Please design the light cover on top of a round cleaning robot. It spreads the light of three lamps, lets a remote control's infrared through, and frames the start button.

Take the body's centre as datum, with x to the rear and z = 0 on the plastic deck. A glass plate, with its top at z = 3, leaves a keyhole-shaped opening: a circle of 46.2 mm at x = -37.5, and from there a slot 40.2 mm wide to the front edge. A ring of 155.7 mm inner radius closes the slot's front end. The lamps shine up at x = -129, -102 and -79, and the receiver looks up at x = -90.5.

The button is 37.5 mm across. Its flange, 40.9 mm across, lies under your part and must be stopped by it at z = 0. The deck's hole there is 41.5 mm wide. Two ears key the flange, in slots 4.4 mm wide that run out from this hole to y = -23.05 and y = 23.05. A peg of 5 mm, 1.5 mm high, stands on the deck at x = -70. We build 300,000 robots a year.

One piece does all three jobs. Milky polycarbonate diffuses the lamps, and injection moulding gives strip and button frame in one shot, so no joint shows between them.

The strip is 38 mm wide and follows a radius of 155.5 mm at the front, 0.2 mm short of the ring. Round the button it becomes a circle of 44 mm. That leaves 1.1 mm to the glass on all sides, which also hides the gate at the foot of the frame.

The strip is 2.7 mm thick, 0.3 mm below the glass. Only the frame round the button rises to 3 mm, with a 0.5 mm bevel, so a finger finds it.

The button's hole is 38.3 mm, which gives 0.4 mm of room all round. The frame covers the flange by 1.3 mm and so keeps the button in. It rests on the deck outside the 41.5 mm hole and bridges the ears' slots, whose last 1.05 mm shows in the gap to the glass. A blind hole of 5.2 mm, 1.6 mm deep, drops over the peg and locates the strip, but leaves it free to turn: 0.7 degrees would use up the button's 0.4 mm of room, 32.5 mm from the peg. So the strip is glued to the deck with a stepped plug, 41.4 and 38.2 mm across, in the deck's hole and the frame until the glue has set.

The part in CadQuery (millimetres):

```python
"""Lamp strip. The milky strip over the three lamps, with the button's bezel at its end."""

import cadquery as cq

BODY_R, HEIGHT = 163.5, 74
PLATE_Z = 71
PLATE_R = 155.5
SHOULDER_Z = 72.5
BUTTON_X, BUTTON_D, BEZEL_D, STRIP_W = -37.5, 37.5, 44, 38
STRIP_PEG_X = -70

high = HEIGHT - PLATE_Z

keyhole = (
    cq.Workplane("XY")
    .moveTo(BUTTON_X - BODY_R / 2, 0)
    .rect(BODY_R, STRIP_W)
    .extrude(high - 0.3)
    .union(cq.Workplane("XY").moveTo(BUTTON_X, 0).circle(BEZEL_D / 2).extrude(high - 0.3))
    .intersect(cq.Workplane("XY").circle(PLATE_R).extrude(5, both=True))
)

bezel = (
    cq.Workplane("XZ", origin=(BUTTON_X, 0, 0))
    .polyline([(0, 1), (BEZEL_D / 2 - 0.1, 1), (BEZEL_D / 2 - 0.1, high - 0.3), (BEZEL_D / 2 - 0.6, high), (0, high)])
    .close()
    .revolve(360, (0, 0), (0, 1))
)

strip = (
    keyhole.union(bezel)
    .cut(cq.Workplane("XY", origin=(BUTTON_X, 0, -1)).circle(BUTTON_D / 2 + 0.4).extrude(high + 2))
    .cut(cq.Workplane("XY", origin=(STRIP_PEG_X, 0, 0)).circle(5.2 / 2).extrude(SHOULDER_Z - PLATE_Z + 0.1))
)

result = strip
```
